A carriage is driven along a floor track by a pinion that runs on a toothed rack. Design one length of that rack; six lie end to end.

- Pinion: module 3, 30 teeth, 20 degrees, 30 mm wide. Its axis is upright, 71 mm from the plane of the rack's back. Its teeth run from 0 to 30 mm above the seat.
- Seat: a milled steel bar 12 mm thick. It has M8 threads 11 mm in front of the back plane, every 196.04 mm from 98.02 mm behind the run's end, through its full thickness.
- The run is 5,881 mm long, and the track splits at its middle. No length may cross that split.
- Teeth must keep their pitch across every joint.
- Force along the rack: 4.7 kN rated, 11.75 kN peak, both ways, at 0.5 m/s.
- Grinding dust and weld spatter; greased by hand.
- 180 a year.

The pinion's pitch radius is 45 mm, so the pitch line lies 71 - 45 = 26 mm from the back. With 3 mm of tooth above it, a 29 mm square bar fits.

Half the run is 2,940 mm. Three of the six lengths fill it, with 104 teeth each, which take 980.2 mm, so none crosses the split. Each length begins and ends in the middle of a tooth gap, so every tooth is whole and the pitch can carry on over the joint. Bars of the full 980.18 mm would butt with no gap, and one that came out too long would push its neighbour's teeth out of pitch. So each bar is 980.0 mm long, +0/-0.2, with both ends milled back alike after hardening, 0.09 mm short of the gap's middle. That leaves 0.18 to 0.38 mm between two bars, at the root, where the pinion doesn't touch. The 9 mm holes then let each length be shifted until a short piece of the same rack, pressed into the teeth across the joint, seats on both sides; only then are the screws tightened.

C45 can be induction-hardened on the teeth, which the dust calls for. The bar is sawn 2 mm long, counterbored and cut before hardening; its ends are milled afterwards, with carbide, as the hard layer reaches them.

Five M8 screws match the seat's threads. At about 27 kN preload each and a friction of 0.15 they hold 20 kN, above the 11.75 kN peak. Counterbores 9 mm deep sink the heads and leave 20 mm of steel under them. A 30 mm screw then has 10 mm of thread in the seat.

The model, in CadQuery:

```python
"""Rack. Along x, its back on y = 0, teeth toward -y; it begins and ends just short of the middle of a gap."""

import math
import cadquery as cq

CLEAR = {3: 3.4, 4: 4.5, 5: 5.5, 6: 6.6, 8: 9, 10: 11, 12: 13.5, 20: 22}  # ISO 273 medium
COUNTERBORE = {3: 6, 4: 8, 5: 10, 6: 11, 8: 15, 10: 18, 12: 20, 20: 33}
RACK_TEETH = 104
RACK_S = 29
RACK_HOLES = 5
RACK_HOLE_X = 11
TRAVEL_PINION_MODULE = 3
RACK_PITCH = math.pi * TRAVEL_PINION_MODULE
RACK_L = RACK_TEETH * RACK_PITCH
RACK_END = 0.09  # each end is milled this far short of the gap's middle after hardening, so that the lengths never butt

RACK_HOLE_XS = [(k + 0.5) * RACK_L / RACK_HOLES for k in range(RACK_HOLES)]

m, lean = TRAVEL_PINION_MODULE, math.tan(math.radians(20))
root, tip = RACK_PITCH / 4 - 1.25 * m * lean, RACK_PITCH / 4 + m * lean
tooth = [(root, 2.25 * m), (tip, 0), (RACK_PITCH - tip, 0), (RACK_PITCH - root, 2.25 * m)]
teeth = [(k * RACK_PITCH + x, y - RACK_S) for k in range(RACK_TEETH) for x, y in tooth]

rack = (
    cq.Workplane("XY")
    .polyline([
        (RACK_END, 0),
        (RACK_END, 2.25 * m - RACK_S),
        *teeth,
        (RACK_L - RACK_END, 2.25 * m - RACK_S),
        (RACK_L - RACK_END, 0),
    ])
    .close()
    .extrude(RACK_S)
    .faces(">Z")
    .workplane(origin=(0, 0, RACK_S))
    .pushPoints([(x, -RACK_HOLE_X) for x in RACK_HOLE_XS])
    .cboreHole(CLEAR[8], COUNTERBORE[8], 9)
)

result = rack
```
